Design the floor of the belt cover on the left side of a mower's hull. It keeps cuttings and hands away from three belts running at 25 m/s. Measure from the front belt shaft: rearward, and down. The hull's side wall is a flat vertical plate that starts 95 mm behind the shaft and runs past the cover's rear end. It has a 75 mm hole that centres a gearmotor, 222 mm behind the shaft and 170 mm below it; the gearmotor goes in after welding, and fills the hole to 2 mm short of the wall's outer side. The cover's removable outer face has its inner side 88 mm out from the wall. The face's lower edge starts 85 mm ahead of the shaft and 75 mm below it, falls straight to a point 110 mm behind and 144 mm below, then runs level to 900 mm behind. The floor should follow that edge. The belts come down to 126 mm below the shaft at the rear pulley. Two screw tabs for the face stand on the floor's outer edge, 135 and 400 mm behind the shaft; each may press down with 300 N. 200 a year.

One strip can follow the whole edge, since the line has a single corner. I laser-cut it from 3 mm S235, 88 mm wide, and fold it once by 19.5 degrees. It is welded to the hull wall along one side, so it needs no flange and no screws. The weld breaks off where the strip crosses the gearmotor's hole, from 195 to 249 mm behind the shaft, and must leave the hole's edge clean.

Its underside lies on the edge line, which leaves 15 mm between its top and the lowest belt. It stops 6 mm short of the front corner and 4 mm short of the rear one, to leave room for the sheet that closes the cover's ends.

The thickness comes from the tabs. 300 N acts about 84 mm from the wall. The front tab is the worse one, since the wall starts only 40 mm ahead of it and the gearmotor's hole begins 60 mm behind it; spread over the 100 mm of wall between, the load bends the 3 mm sheet to 168 MPa, below the yield point of 235 MPa. The part ahead of the wall is a free tongue and carries only itself and what falls on it.

The part in build123d (millimetres):

```python
"""Belt tray. x runs rearward from the front belt shaft, y up from the ground, with that shaft at y = 420, and z outward from the hull wall."""

import math
from build123d import *

COVER_T = 2
HULL_HALF = 160
COVER_X = (162, 250)
COVER_BOTTOM = 276
COVER_FRONT = -85
COVER_REAR = 900
TRAY_T = 3
COVER_CHIN = [(COVER_FRONT, 345), (110, COVER_BOTTOM)]


def sin(degrees):
    return math.sin(math.radians(degrees))


def cos(degrees):
    return math.cos(math.radians(degrees))


def tan(degrees):
    return math.tan(math.radians(degrees))


def polar(radius, angle, centre=(0, 0)):
    return centre[0] + radius * cos(angle), centre[1] + radius * sin(angle)


def bearing_of(a, b):
    return math.degrees(math.atan2(b[1] - a[1], b[0] - a[0]))


def course(start, heading, steps, left=0):
    """Tangent edges, offset to the left: a step is a length, or a turn (degrees to the left, radius)."""
    here, edges = polar(left, heading + 90, start), []
    for step in steps:
        if isinstance(step, tuple):
            side = math.copysign(90, step[0])
            radius = step[1] - left * side / 90
            centre = polar(radius, heading + side, here)
            middle, there = (polar(radius, heading - side + step[0] * part, centre) for part in (0.5, 1))
            edges.append(Edge.make_three_point_arc(here, middle, there))
            heading += step[0]
        else:
            there = polar(step, heading, here)
            edges.append(Edge.make_line(here, there))
        here = there
    return edges


def strip(start, heading, steps, thickness):
    """The section of a bent sheet, which lies to the left of its course."""
    a, b = course(start, heading, steps), course(start, heading, steps, thickness)
    face = Face(Wire([*a, Edge.make_line(a[-1] @ 1, b[-1] @ 1), *reversed(b), Edge.make_line(b[0] @ 0, a[0] @ 0)]))
    return face if face.normal_at().Z > 0 else -face


heading, bend = bearing_of(*COVER_CHIN), 2 * TRAY_T
cut = bend * tan(-heading / 2)
steps = [math.dist(*COVER_CHIN) - 6 - cut, (-heading, bend), COVER_REAR - 4 - COVER_CHIN[1][0] - cut]
with BuildPart() as tray:
    extrude(strip(polar(6, heading, COVER_CHIN[0]), heading, steps, TRAY_T), COVER_X[1] - COVER_T - HULL_HALF)

result = tray.part
```
